This is the large wheel of the first gear stage that rolls a robot's forearm. A hardened 20-tooth pinion of module 1 drives it at a centre distance of 50 mm.

The wheel sits on a steel shaft whose seat is ground to Ø13.04, behind a collar of Ø15. Take the collar's rear face as datum. Another gear sweeps past 0.75 mm in front of it, and the casing's floor and a bearing are 13 mm behind it. The driving pinion's teeth cover the first 11 mm behind the datum. Beside the wheel's teeth turns a nut of Ø74, whose axis is 78.75 mm from the wheel's.

Torque on the wheel is 4 N m rated and 9 N m at peak, in both directions, at up to 530 rpm in grease. Lost motion ends up at the tool, so keep the mesh at 0.04 mm of backlash. We build 1,500 robots a year, with one wheel in each.

The centre distance asks for 80 teeth, so the tip diameter is 82 mm. The tips pass the nut with 78.75 − 37 − 41 = 0.75 mm to spare. There is no depth for a hub or a key, so the wheel is a plain disc 10 mm thick, pushed up to the collar. That leaves 3 mm to the casing, and the 0.75 mm in front stays free.

A Ø13 bore on the 13.04 seat carries the torque by grip alone. The pressure is about 210,000 × 0.04 / (2 × 13) × 0.97 = 313 MPa. The bore's 0.3 mm chamfers leave 9.4 mm of grip. With a friction of 0.1 that holds 0.1 × 313 × π × 13² × 9.4 / 2 = 78 N m, over eight times the peak. A press fit also has no play of its own.

The wheel runs against a hardened pinion, so it is 16MnCr5 too: turned, hobbed with stock left on the flanks, case hardened, then ground in the bore and, from that bore, on the flanks, so that the teeth run true to the shaft. Hardening can move hobbed teeth by a few hundredths of a millimetre, as much as the whole backlash, so the bore alone isn't enough. Its teeth are 0.02 mm thin, half the backlash.

CAD program (build123d, mm):

```python
"""J4 second gear: a wheel of the forearm's roll axis, J4. Its rear face lies on z = 0; its front face, z = 10, meets the collar's rear face, the brief's datum."""

import math
from typing import NamedTuple
from build123d import *

FRONT = Vector(1, 0, 0)
UP = Vector(0, 0, 1)
LEAD_IN = 0.5  # chamfer on bores and shaft ends
SEAL_LEAD = 0.7
LEAD_ANGLE = 30
LEAD_SLOPE = math.tan(math.radians(LEAD_ANGLE))
J4_THIN = 0.02
PITCH = {3: 0.5, 4: 0.7, 5: 0.8, 6: 1, 8: 1.25, 10: 1.5, 12: 1.75, 16: 2}
CLEAR = {3: 3.4, 4: 4.5, 5: 5.5, 6: 6.6, 8: 9, 10: 11, 12: 13.5, 16: 18}


class Holes(NamedTuple):
    """Holes whose mouths lie at spots, on a face that looks along out."""
    name: str
    out: Vector
    spots: list
    d: float
    depth: float
    kind: str = "drilled"  # or tapped, reamed, countersunk, plunged
    through: bool = False
    seat: tuple = ()  # counterbore or spot face above the mouth: diameter, height
    passage: float = 0  # a tapped hole's drill goes on to this depth

    @property
    def drill_d(self):
        return round(self.d - PITCH[self.d] + 0.01, 1) if self.kind == "tapped" else self.d - 0.2 * (self.kind == "reamed")

    @property
    def drill_depth(self):
        spare = 2 * PITCH[self.d] if self.kind == "tapped" else 1.5 * (self.kind == "reamed")
        return self.passage or self.depth + spare * (not self.through)


class Bore(NamedTuple):
    """A stepped bore: (diameter, depth from the face) for each step. The fits get a chamfer, the steps among leads a seal's lead-in."""
    name: str
    out: Vector
    at: tuple
    steps: list
    fits: tuple = (0,)
    leads: tuple = ()

    def lead_in(self, k):
        """A step's chamfer: its width a side, and its angle to the axis."""
        if k in self.leads:
            return SEAL_LEAD, LEAD_ANGLE
        return LEAD_IN * (k in self.fits and (k == 0 or self.steps[k - 1][0] - self.steps[k][0] > 10)), 45


class Mouth(NamedTuple):
    """A seal's lead-in at the far end of a bore that is cut from the other side."""
    name: str
    out: Vector
    at: tuple
    d: float


class Flat(NamedTuple):
    """A milled seat: the box between two corners is cut away, with upright edges of radius r."""
    name: str
    out: Vector
    low: tuple
    high: tuple
    r: float = 11


class Teeth(NamedTuple):
    module: float
    count: int
    start: float
    end: float
    thin: float
    shift: float = 0

    @property
    def tip_d(self):
        return self.module * (self.count + 2 + 2 * self.shift)


class Round(NamedTuple):
    """A turned piece from z = 0 up: (diameter, z where it ends) for each step outside and inside. leads: the lead-in of the outer edge at a z."""
    outside: list
    inside: list = []
    edge: float = LEAD_IN
    leads: dict = {}


def facing(at, out, toward=None):
    """The plane at a point whose z is out and whose x is toward."""
    return Plane(at, x_dir=toward or (UP if abs(out.X) > 0.9 else FRONT), z_dir=out)


KEYS = {16: (5, 10.3), 10: (3, 6.4), 9: (3, 5.9)}  # ISO 773 by shaft: width, keyway's floor from the axis
J4_WHEEL_TEETH = Teeth(1, 80, 0, 10, J4_THIN)
J4_WHEEL = Round([(J4_WHEEL_TEETH.tip_d, 10)], [(13, 10)], 0.3)


def corner_arcs(corners):
    """For each corner (a, b, radius) of an outline: where its rounding starts, its middle and its end."""
    points, arcs = [Vector(c[0], c[1]) for c in corners], []
    for k, (p, corner) in enumerate(zip(points, corners)):
        r = corner[2] if len(corner) > 2 else 0
        u, v = (points[k - 1] - p).normalized(), (points[(k + 1) % len(points)] - p).normalized()
        half = math.acos(u.dot(v)) / 2
        arcs.append((p + u * (r / math.tan(half)), p + (u + v).normalized() * (r / math.sin(half) - r), p + v * (r / math.tan(half))))
    return arcs


def outline(corners):
    """A sketch through corners (a, b) or (a, b, radius)."""
    clockwise = sum(p[0] * q[1] - q[0] * p[1] for p, q in zip(corners, [*corners[1:], corners[0]])) < 0
    arcs = corner_arcs(corners[::-1] if clockwise else corners)
    with BuildSketch() as sketch:
        with BuildLine():
            for (start, middle, end), following in zip(arcs, arcs[1:] + arcs[:1]):
                if (end - start).length > 1e-6:
                    ThreePointArc(start, middle, end)
                if (following[0] - end).length > 1e-6:
                    Line(end, following[0])
        make_face()
    return sketch.sketch


def oblong(a0, a1, b0, b1, r=0):
    return [(a0, b0, r), (a1, b0, r), (a1, b1, r), (a0, b1, r)]


def sink_d(hole_d):
    """The countersink for an ISO 10642 head in a clearance hole."""
    return round(2.24 * next(m for m, d in CLEAR.items() if d == hole_d), 1)


def section_of(feature):
    """Half the section (radius, z) of a hole or bore, with its mouth at z = 0."""
    if isinstance(feature, Bore):
        points, z = [], 0
        for k, (d, depth) in enumerate(feature.steps):
            lead, angle = feature.lead_in(k)
            points += [(d / 2 + lead, z), (d / 2, z - lead / math.tan(math.radians(angle)))] if lead else [(d / 2, z)]
            z = -depth
            points.append((d / 2, z))
    elif isinstance(feature, Mouth):
        points = [(feature.d / 2 + SEAL_LEAD, 0), (feature.d / 2 - SEAL_LEAD, -2 * SEAL_LEAD / LEAD_SLOPE)]
    else:
        r = feature.d / 2
        points = [(feature.seat[0] / 2, feature.seat[1]), (feature.seat[0] / 2, 0)] if feature.seat else []
        points += [(sink_d(feature.d) / 2, 0), (r, r - sink_d(feature.d) / 2)] if feature.kind == "countersunk" else [(r, 0)]
        points.append((r, -feature.depth))
        if feature.drill_depth > feature.depth:
            points += [(feature.drill_d / 2, -feature.depth), (feature.drill_d / 2, -feature.drill_depth)]
    return [(0, points[0][1]), *points, (0, points[-1][1])]


def machine(*features):
    """Cuts seats, bores and holes into the piece that is being built."""
    for feature in features:
        if isinstance(feature, Flat):
            plane = facing((Vector(feature.low) + Vector(feature.high)) / 2, feature.out)
            a, b, h = (abs(v) for v in plane.to_local_coords(Vector(feature.high)))
            extrude(plane * outline(oblong(-a, a, -b, b, feature.r)), h, both=True, mode=Mode.SUBTRACT)
            continue
        with BuildPart() as cutter:
            revolve(Plane.XZ * outline(section_of(feature)), Axis.Z)
        with Locations(*[facing(p, feature.out) for p in (feature.spots if isinstance(feature, Holes) else [feature.at])]):
            add(cutter.part, mode=Mode.SUBTRACT)


def contour(shape, inside=False):
    """The line (radius, z) along turned steps, with a chamfer or a lead-in on each proud edge."""
    steps, way, leads = (shape.inside, -1, {}) if inside else (shape.outside, 1, shape.leads)
    points, start = [], 0

    def broken(r, z, size, along):
        if size <= 0:
            return [(r, z)]
        wide, long = (leads[z], leads[z] / LEAD_SLOPE) if z in leads else (size, size)
        return [(r - way * wide, z), (r, z + along * long)][::along]

    for k, (d, end) in enumerate(steps):
        low, high = (min(shape.edge, way * (d - steps[n][0]) / 4) if 0 <= n < len(steps) else shape.edge for n in (k - 1, k + 1))
        points += broken(d / 2, start, low, 1) + broken(d / 2, end, high, -1)
        start = end
    return points


def turn(shape):
    inside = contour(shape, True) or [(0, 0), (0, shape.outside[-1][1])]
    revolve(Plane.XZ * outline(contour(shape) + inside[::-1]), Axis.Z)


def cut_teeth(teeth):
    """Involute teeth of 20 degrees, the first on +x."""
    m, pressure = teeth.module, math.radians(20)
    pitch_r = m * teeth.count / 2
    base_r, root_r, tip_r = pitch_r * math.cos(pressure), pitch_r + m * (teeth.shift - 1.25), teeth.tip_d / 2 + 0.1
    thickness = m * (math.pi / 2 + 2 * teeth.shift * math.tan(pressure)) - teeth.thin

    def flank(r, side):
        roll = math.acos(min(base_r / r, 1))
        half_tooth = thickness / (2 * pitch_r) + math.tan(pressure) - pressure - math.tan(roll) + roll
        a = math.pi / teeth.count + side * (math.pi / teeth.count - half_tooth)
        return r * math.cos(a), r * math.sin(a)

    foot_r = max(base_r, root_r)
    with BuildSketch() as gap:
        with BuildLine():
            for side in (-1, 1):
                ThreePointArc(*[flank(r, side) for r in (foot_r, (foot_r + tip_r) / 2, tip_r)])
                if foot_r > root_r:
                    Line(flank(root_r, side), flank(foot_r, side))
            for r in (root_r, tip_r):
                Line(flank(r, -1), flank(r, 1)) if r == root_r else RadiusArc(flank(r, -1), flank(r, 1), -r)
        make_face()
    with BuildPart() as cutter:
        extrude(Plane.XY.offset(teeth.start) * gap.sketch, teeth.end - teeth.start, dir=UP)
    with PolarLocations(0, teeth.count):
        add(cutter.part, mode=Mode.SUBTRACT)


def cut_keyway(shaft_d, length):
    width, floor = KEYS[shaft_d]
    extrude(outline(oblong(0, floor, -width / 2, width / 2)), length, mode=Mode.SUBTRACT)


shape = J4_WHEEL
teeth = J4_WHEEL_TEETH
keyed = False
holes = ()

with BuildPart() as piece:
    turn(shape)
    if teeth:
        cut_teeth(teeth)
    if keyed:
        cut_keyway(*shape.inside[0])
    machine(*holes)

result = piece.part
```
